This piece joins a conveyor's side plate to the leg under it. The leg does not touch the conveyor, so the joint carries everything.

Datum: the side plate's bottom edge, on the leg's centre line.

- Side plate: M6 threads 35 mm to either side, 16 mm up
- Leg: 40 mm square tube, its outer face flush with the side plate's, starting 10 mm below the datum; M6 threads 42 and 92 mm down
- A neighbouring plate begins 35 mm above the datum
- Load: 1,000 N down, for a loaded conveyor of 200 kg that rocks on two of its four legs
- It must also keep the leg from swinging along the conveyor
- Wet floor, hosed down
- We need 60 a year

Both faces are flush, so a flat plate across them is enough: 3.04 mm stainless, laser-cut, with no fold and no weld.

Four 6.6 mm holes match the threads. The upper two sit side by side, 70 mm apart, and the lower two one above the other, 50 mm apart. Each pair resists turning, so the leg cannot swing about a single screw. If the 1,000 N bears on two screws, the pressure at each hole is 500 / (6 x 3.04) = 27 MPa.

The plate is 100 mm wide down to 58 mm below the datum, and tapers from there to 36 mm at the bottom, inside the 40 mm leg. It rises 30 mm above the datum, 5 short of the neighbouring plate. All corners are rounded.

CAD program (CadQuery, mm):

```python
"""Leg plate."""

import cadquery as cq

PLATE_T = 3.04
LEG_PLATE_UPPER, LEG_PLATE_LOWER = ((-35, 16), (35, 16)), ((0, -42), (0, -92))
CLEARANCE = {3: 3.4, 4: 4.5, 5: 5.5, 6: 6.6, 8: 9, 10: 11}

tie = (
    cq.Workplane("XY")
    .polyline([(-50, 30), (50, 30), (50, -58), (18, -103), (-18, -103), (-50, -58)])
    .close()
    .extrude(PLATE_T)
)
tie = tie.edges("|Z").edges("not >Y").fillet(6)
tie = tie.edges("|Z and >Y").fillet(4)
tie = (
    tie.faces(">Z")
    .workplane(origin=(0, 0, 0))
    .pushPoints(LEG_PLATE_UPPER + LEG_PLATE_LOWER)
    .hole(CLEARANCE[6])
)

result = tie
```
